Left shin of a walking robot, two a year, used indoors. Datum: knee axis (x, outboard) at 0, y rearward, z up.

Knee: 15 mm shaft with a 6 mm fore-and-aft cross pin, between 19 mm faces at x = ±11 that turn with it. The knee folds 130 degrees, and the shin's upper rear then enters the thigh's 22 mm fork.

Ankle: axis parallel to the knee's at z = −280. The ankle block, 43 high and up to 78 wide, sits between x = −53 and 25 on 28 × 7 bearings. The toes go 45 degrees up and 20 down. The roll gear's drum sits on the block's front and tips with it: 72 across from 68 ahead of the ankle axis, coned down to 54 at the block's face, 59 ahead. The pitch gear's drum lands at x = 41: pilot 28 × 9, six M4 and two 3 mm dowels on a 35 circle.

Ankle motor: 38 mm, across the shin at z = −160, reaching inboard to x = −43 with its plug. Its sleeve sits on x = 13, held by two M3 44.5 apart vertically, and slides ±0.6 up and down.

One cable clip, M4, goes on the rear edge at z = −135. Peak torque is 64 N m at both joints.

A plate 26 mm thick joins a narrow eye at the knee to a wide arch over the ankle block. It is milled from a 7075-T6 block, so that the bearing seats and the motor's hole come from one set-up on the outer side.

The knee eye is 18 mm wide, with 19 mm lands that touch only the two faces beside it. The plate's upper rear is cut to the same 18 mm, so it enters the thigh's fork when the knee folds.

The plate is deepest near the motor, which takes a 39.8 mm hole out of it. The inner side is hollowed to a 10 mm web between rims. That saves mass where bending does little, and the sleeve's screws clamp through the web in a slot that allows the belt setting.

The arch's legs are 16 mm thick on the drum's side, for pilot and bearing together, and 13 mm on the other. A 45 degree bevel under the front of the arch clears the block when the toes are fully up. Just above the arch the plate's front edge draws in to 15 mm ahead of the ankle axis, for the roll gear's drum then passes it by only about 2 mm.

CAD program (build123d, mm):

```python
"""Left shin."""

import functools
import math
from build123d import *

ANKLE_IN = 14
THIGH_L = SHIN_L = 280
PITCH = {2: 0.4, 2.5: 0.45, 3: 0.5, 4: 0.7, 5: 0.8, 6: 1, 8: 1.25}
CLEAR = {2: 2.4, 2.5: 2.9, 3: 3.4, 4: 4.5, 5: 5.5, 6: 6.6}
TIGHT = 0.02
SNUG = 0.01
LEAD = 0.4
BEARINGS = {"6902": (15, 28, 7, 19.2), "3902": (15, 28, 10, 19.2), "F686": (6, 13, 5, 8.2), "F685": (5, 11, 5, 6.9), "623": (3, 10, 4, 5.2)}
SHAFT_D, RACE_D, SEAT_W, _ = BEARINGS["6902"]  # most joints run on two 6902
SEAT_D = RACE_D - SNUG  # shafts are drawn at the bearings' bores, and are turned to k5
LAND_D, LIP_D = 19, 24  # shoulders that touch the inner ring only, the outer ring only
END_PLAY = 0.05


class Large:
    """Flat strain wave gear, size 20, and its drum. z = 0 is the ring's seat; the input is toward +z."""
    name, kind, ratio = "Large", "Large", 160
    od, seat, width, pcd, screws, pitch_d = 70, 0, 6, 62, 12, 50.8
    cup_face, boss_d, boss_t, cup_bore, cup_pcd, cup_screw, cup_screws, washer_t = -8, 32, 3, 16, 24, 4, 9, 1
    hub_d, hub_top, stub_d, bearing = 14, 10.5, 6, "F686"
    drum_d, lip, cavity_d, cover_top, nose_d, bearing_top = 72, 1.5, 54, 16, 26, 22
    flange_end, belt_w, flange_z, sleeve_top = -12.5, 9, 22.5, 20.5
    floor, drum_end, neck_d, neck_end, neck_pcd = -17, -20, 42, -30, 35
    notch, sensor_z = 135, -10.5


class Small:
    """Flat strain wave gear, size 14, and its drum."""
    name, kind, ratio = "Small", "Small", 100
    od, seat, width, pcd, screws, pitch_d = 50, 0, 4.5, 44, 6, 35.56
    cup_face, boss_d, boss_t, cup_bore, cup_pcd, cup_screw, cup_screws, washer_t = -6.5, 24, 2, 10, 18.5, 3, 6, 1.5
    hub_d, hub_top, stub_d, bearing = 13, 9, 5, "F685"
    drum_d, lip, cavity_d, cover_top, nose_d, bearing_top = 52, 1, 38, 11.5, 18, 20.5
    flange_end, belt_w, flange_z, sleeve_top = -11.5, 6, 21, 19
    floor, first_bearing = -8, -12.5
    notch, sensor_z = 270, -8.2


NECK_SCREWS = 6
NECK_DOWELS = (90, 270)
DOWEL_D = 3
DOWEL_IN = 5.5
CHEEK_R, CHEEK_T, FAR_CHEEK_T, EYE_R, EYE_T = 21, 16, 13, 19, 18
CHEEK_END = Large.neck_end - CHEEK_T  # inner face of the cheek that carries the drum
PIN_D = 6 - TIGHT
LEG_GAP = 22
ANKLE_GAP = 78
SHOULDER_GAP = 34
MOTORS = {"Large": (38, 106, 6, 25, 13, 22, 18, 30, 21), "Medium": (32, 90, 6, 25, 13, 22, 16, 30, 21), "Small": (26, 76, 5, 22, 10, 19, 14, 18, 19)}
BELT_PITCH = 3
BELT_LAND = 0.38
BELT_TOOTH = [(0.35, 1.15), (0.65, 0.9), (0.85, 0.5), (0.95, 0)]
PINION_TEETH, PULLEY_TEETH, HIP_TEETH, SHOULDER_TEETH = 16, 24, 40, 44
BELT_SET = 0.6
MOTOR_PLAY = 2 * BELT_SET + 0.6
BELTS = {"Hip pitch belt": (99, HIP_TEETH, Large), "Knee belt": (90, PULLEY_TEETH, Large), "Shin belt": (100, PULLEY_TEETH, Large), "Hip roll belt": (74, HIP_TEETH, Large),
         "Shoulder belt": (94, SHOULDER_TEETH, Large), "Narrow belt": (71, PULLEY_TEETH, Small)}
_, IDLER_D, IDLER_W, _ = BEARINGS["623"]  # the idler is three ball bearings side by side
IDLER_DOWN = 54
IDLER_BELT_TEETH = 99


def pitch_r(teeth):
    return teeth * BELT_PITCH / (2 * math.pi)


def belt_runs(wheels):
    """Round wheels (x, y, r), anticlockwise: for each, the angle at which the belt meets it, its wrap and the straight run after it."""
    leave, runs = [], []
    for (x, y, r), (x2, y2, r2) in zip(wheels, wheels[1:] + wheels[:1]):
        apart = math.hypot(x2 - x, y2 - y)
        leave.append(math.atan2(y2 - y, x2 - x) - math.acos((r - r2) / apart))
        runs.append(math.sqrt(apart ** 2 - (r - r2) ** 2))
    return [(leave[k - 1], (leave[k] - leave[k - 1]) % math.tau, runs[k]) for k in range(len(wheels))]


def taut(wheels_at, teeth, low, high):
    """The wheels, moved between low and high until a belt of so many teeth is taut."""
    for _ in range(40):
        wheels = wheels_at(middle := (low + high) / 2)
        length = sum(w[2] * wrap + run for w, (_, wrap, run) in zip(wheels, belt_runs(wheels)))
        low, high = (middle, high) if length < teeth * BELT_PITCH else (low, middle)
    return wheels


WHEELS = {name: taut(lambda c: [(0, 0, pitch_r(big)), (round(c, 2), 0, pitch_r(PINION_TEETH))], teeth, 40, 150) for name, (teeth, big, _) in BELTS.items()}
HIP_PITCH_C, KNEE_C, SHIN_C, HIP_ROLL_C, SHOULDER_C, NARROW_C = (wheels[1][0] for wheels in WHEELS.values())
WHEELS["Idler belt"] = taut(lambda out: [(0, 0, pitch_r(SHOULDER_TEETH)), (IDLER_DOWN, -round(out, 2), IDLER_D / 2 + BELT_LAND + BELT_TOOTH[0][1]),
                                         (SHOULDER_C, 0, pitch_r(PINION_TEETH))], IDLER_BELT_TEETH, 15, 50)
BELTS["Idler belt"] = (IDLER_BELT_TEETH, SHOULDER_TEETH, Large)
PLATE_T, THIGH_DEEP, SHIN_DEEP, WEB_T = 26, 35, 35, 10
THIGH_EDGE = [(CHEEK_R, 38 - THIGH_L, 100), (THIGH_DEEP, 132 - THIGH_L, 300), (EYE_R, -26, 100)]  # y, z, radius
SHIN_EDGE = [(SHIN_DEEP, SHIN_C - SHIN_L - 6, 60), (EYE_R, -26, 100)]
BRACKET_BACK = 44
YAW_SHOULDER = -32.5
ARCH_UNDER, ARCH_TOP, ARCH_DEEP = 29, 47, 15
BLOCK_H = 43
SLEEVE_FACE = -CHEEK_END + Large.sleeve_top
UPPER_ARM_T = 20
ELBOW_END = -39
SLEEVES = {"Hip pitch sleeve": ("Medium", 44, LEG_GAP / 2 + SLEEVE_FACE - PLATE_T / 2, 38.5, 5, 10, 12.5),
           "Knee sleeve": ("Large", 52, LEG_GAP / 2 + SLEEVE_FACE - PLATE_T / 2, 44.5, 5, 11, 15),
           "Ankle sleeve": ("Large", 50, ANKLE_GAP / 2 - ANKLE_IN + SLEEVE_FACE - PLATE_T / 2, 44.5, 6, 11, 15),
           "Elbow sleeve": ("Small", 42, Small.sleeve_top - ELBOW_END, 36, 4, 11, 10.5)}
BEAM = (20, 2.5, 5.2, 1.8, 6.3, 11, 4.2, 5, 1.7)
CAP_TOP = 412
TRUNK_SEAT = CAP_TOP - YAW_SHOULDER
YOKE_TOP = TRUNK_SEAT + Small.cover_top
YOKE_T = 29
BEAM_Z = YOKE_TOP - YOKE_T / 2
CARRIER_X = 100
CARRIER_FOOT = -24.5
FIN_T = 6
FIN_Z = (120, 320)
LEG_AISLE, ARM_AISLE = 86, 158  # the harness runs behind each column of drives
X, Y, Z = Vector(1, 0, 0), Vector(0, 1, 0), Vector(0, 0, 1)


def on_edge(low, high, z):
    """The point of a leg plate's rear edge at that height, over its web, and the way the edge looks."""
    slope = (high[0] - low[0]) / (high[1] - low[1])
    return ((PLATE_T - WEB_T) / 2, low[0] + slope * (z - low[1]), z), Vector(0, 1, -slope).normalized()


CLIP_TAB = 8
CLIP_THREAD, FIN_EAR = 7, 16
CLIPS = {"leg root": ("pelvis", 10, (FIN_T / 2, LEG_AISLE - CLIP_TAB - 5, FIN_Z[0] - FIN_EAR / 2), X, Y),
         "hip": ("hip", 10, (0, BRACKET_BACK, 22), Y, Z),
         "upper thigh": ("thigh", 8, *on_edge(*THIGH_EDGE[1:], -84), -X),
         "lower thigh": ("thigh", 6, *on_edge(*THIGH_EDGE[:2], -200), -X),
         "shin": ("shin", 6, *on_edge(*SHIN_EDGE, -135), -X),
         "arm root": ("pelvis", 12, (FIN_T / 2, ARM_AISLE - CLIP_TAB - 6, FIN_Z[1] + FIN_EAR / 2), X, Y),
         "carrier": ("chest", 8, (CARRIER_X, 30, BEAM_Z + CARRIER_FOOT), -Z, Y),
         "beam": ("chest", 8, (200, BEAM[0] / 2, BEAM_Z), Y, -Z),
         "shoulder": ("upper arm", 8, (0, SHOULDER_GAP / 2 + FAR_CHEEK_T, -24), Y, X),
         "elbow": ("upper arm", 4, (-UPPER_ARM_T / 2, 0, -190), -X, Y)}


def side(x):
    """Sketch plane (y, z) at x."""
    return Plane.YZ.offset(x)


def front(y):
    """Sketch plane (x, z) at y; it extrudes toward -y."""
    return Plane.XZ.offset(-y)


def facing(at, way, x=None):
    """A place whose z looks that way; its x is up, or along x, unless given."""
    return Plane(at, x_dir=x or (X if abs(Vector(way).Z) > 0.5 else Z), z_dir=way).location


def circle_of(pcd, angles, z=0, at=Location()):
    """Points on a bolt circle; angles may be a count."""
    angles = [360 * k / angles for k in range(angles)] if isinstance(angles, int) else angles
    return [(at * Rot(0, 0, a) * Pos(pcd / 2, 0, z)).position for a in angles]


def outline(*points):
    """A face through (u, v) or (u, v, corner radius)."""
    spots, ends, edges = [Vector(*p[:2]) for p in points], [], []
    for k, point in enumerate(points):
        p = spots[k]
        a, b = (spots[k - 1] - p).normalized(), (spots[(k + 1) % len(spots)] - p).normalized()
        half, r = math.radians(a.get_angle(b)) / 2, point[2] if len(point) > 2 else 0
        ends.append((p + a * (r / math.tan(half)), p + (a + b).normalized() * (r / math.sin(half) - r), p + b * (r / math.tan(half))) if r else (p, None, p))
    for (start, middle, end), (after, _, _) in zip(ends, ends[1:] + ends[:1]):
        if middle is not None:
            edges.append(Edge.make_three_point_arc(start, middle, end))
        if (after - end).length > 1e-6:
            edges.append(Edge.make_line(end, after))
    face = Face(Wire(edges))
    return face if face.normal_at().Z > 0 else -face


def both_sides(*points):
    """The outline whose right half is given."""
    return outline(*points, *[(-p[0], *p[1:]) for p in reversed(points)])


def chamfered(points):
    """A lathe profile (radius, z) from points (diameter, z) or (diameter, z, chamfer)."""
    spots, out = [Vector(p[0] / 2, p[1]) for p in points], []
    for k, point in enumerate(points):
        if len(point) > 2:
            out += [spots[k] + (spots[j] - spots[k]).normalized() * point[2] for j in (k - 1, (k + 1) % len(spots))]
        else:
            out.append(spots[k])
    return [(round(p.X, 4), round(p.Y, 4)) for p in out]


def section(points):
    """The half section of a round piece about z."""
    return Face(Wire.make_polygon([(r, 0, z) for r, z in chamfered(points)]))


def bore(*stages, point=False, lead=0):
    """The room of a stepped hole from z = 0 down: stages are (diameter, depth)."""
    points, top = [(0, 0)], 0
    if lead:
        points, top = [(0, 0), (stages[0][0] + 2 * lead, 0)], -lead
    for d, depth in stages:
        points, top = points + [(d, top), (d, -depth)], -depth
    return Solid.revolve(section(points + [(0, top - point * stages[-1][0] / 2 / math.tan(math.radians(70)))]), 360, Axis.Z)


def tapped(size, depth):
    return bore((size, depth), (round(size - PITCH[size], 1), depth + round(4 * PITCH[size])), point=True)


def drill(room, way, spots, clean=True):
    """Cuts that hole at each spot of a face that looks that way."""
    add([room.moved(facing(spot, way)) for spot in spots], clean=clean, mode=Mode.SUBTRACT)


def slot_face(start, end):
    """A slot for an M3 screw about that middle line."""
    with BuildSketch() as slot:
        SlotCenterPoint((Vector(start) + Vector(end)) / 2, end, CLEAR[3])
    return slot.sketch.face()


def clip_holes(*names):
    for name in names:
        drill(tapped(4, CLIP_THREAD), CLIPS[name][3], [CLIPS[name][2]])


def fork_bores(at, way, gap, beyond, width=SEAT_W, cheek=CHEEK_T):
    """Both bearing seats of a fork, bored in line from the drum's side, each with its lead-in; threads and dowel holes for the drum."""
    drill(bore((SEAT_D, cheek + gap + width), (LIP_D, cheek + gap + width + beyond), lead=LEAD), way, [at])
    drill(tapped(4, 8) if cheek == CHEEK_T else bore((4, cheek)), way, circle_of(Large.neck_pcd, NECK_SCREWS, 0, facing(at, way)))
    drill(bore((DOWEL_D - TIGHT, DOWEL_IN), (DOWEL_D - 0.2, DOWEL_IN + 2), point=True), way, circle_of(Large.neck_pcd, NECK_DOWELS, 0, facing(at, way)))
    if gap:
        drill(bore((SEAT_D, width), lead=LEAD), way, [Vector(at) - way * (cheek + gap)])


def sleeve_slot(sleeve, z):
    """The middle line of the slot across a leg motor's hole, as (y, z)."""
    half = SLEEVES[sleeve][3] / 2 + BELT_SET
    return (0, z - half), (0, z + half)


def motor_way(sleeve, z):
    """The motor passes through the plate's web; two screws from the inner side hold its sleeve, and slide in a slot."""
    drill(bore((MOTORS[SLEEVES[sleeve][0]][0] + MOTOR_PLAY, PLATE_T)), X, [(PLATE_T / 2, 0, z)])
    extrude(side(0) * slot_face(*sleeve_slot(sleeve, z)), amount=PLATE_T, dir=X, mode=Mode.SUBTRACT)


def leg_eye():
    """Lands that bear on the faces beside the eye, the shaft's bore and the cross pin's."""
    add(bore((LAND_D, LEG_GAP - 2 * END_PLAY)).moved(facing((LEG_GAP / 2 - END_PLAY, 0, 0), X)))
    drill(bore((SHAFT_D, LEG_GAP), lead=LEAD), X, [(LEG_GAP / 2 - END_PLAY, 0, 0)])
    drill(bore((PIN_D, 2 * CHEEK_R + 2)), -Y, [(0, -CHEEK_R - 1, 0)])


def plate_hollows(channel, window):
    """The inner face is hollowed to a web between two rims, and the web has a window."""
    extrude(side(PLATE_T / 2 - WEB_T) * both_sides(*channel), amount=PLATE_T, dir=-X, mode=Mode.SUBTRACT)
    extrude(side(0) * both_sides(*window), amount=PLATE_T, dir=X, mode=Mode.SUBTRACT)


@functools.cache
def make_left_shin():
    ankle, half, eye = -SHIN_L, PLATE_T / 2, EYE_T / 2
    inner, outer = -ANKLE_IN - ANKLE_GAP / 2, -ANKLE_IN + ANKLE_GAP / 2
    near, far, top = outer + CHEEK_T, inner - FAR_CHEEK_T, ankle + ARCH_TOP
    with BuildPart() as shin:
        with BuildSketch(side(0)):
            add(both_sides((CHEEK_R, ankle - CHEEK_R, CHEEK_R), (CHEEK_R, ankle + 6, CHEEK_R), (ARCH_DEEP, ankle + ARCH_UNDER - 4, 20), (ARCH_DEEP, ankle + 58, 30),
                           *SHIN_EDGE, (EYE_R, EYE_R, EYE_R)))
        extrude(amount=-far, both=True)
        with BuildSketch(front(0)):
            add(outline((eye, 30), (eye, -27, 7), (half, -32, 4), (half, top, 8.5), (near, top, 19), (near, ankle - 30), (outer, ankle - 30), (outer, ankle + ARCH_UNDER, 8.5),
                        (inner, ankle + ARCH_UNDER, 8.5), (inner, ankle - 30), (far, ankle - 30), (far, top, 19), (-half, top, 8.5), (-half, -32, 4), (-eye, -27, 7), (-eye, 30)))
        extrude(amount=SHIN_DEEP, both=True, mode=Mode.INTERSECT)
        for s in (1, -1):  # thinner where it folds into the thigh
            extrude(side(s * eye) * outline((-30, 0), (-6, -26), (30, -58), (30, 0)), amount=half, dir=X * s, mode=Mode.SUBTRACT)
        bevel = Plane((-ANKLE_IN, 0, ankle), x_dir=X, z_dir=(0, -1, 1))  # the arch clears the ankle block with the toes 45 degrees up
        extrude(bevel * both_sides((ANKLE_GAP / 2, -10), (ANKLE_GAP / 2, BLOCK_H / 2 + 0.5, 8.5)), amount=70, mode=Mode.SUBTRACT)
        leg_eye()
        plate_hollows([(18.5, ankle + 82, 8.5), (SHIN_DEEP - 4.5, ankle + SHIN_C - 6, 55), (19, -64, 8.5)], [(20, -130, 8.5), (13.5, -70, 8.5)])
        motor_way("Ankle sleeve", ankle + SHIN_C)
        fork_bores((near, 0, ankle), X, ANKLE_GAP, FAR_CHEEK_T - SEAT_W)
        clip_holes("shin")
    return shin.part


result = make_left_shin()
```
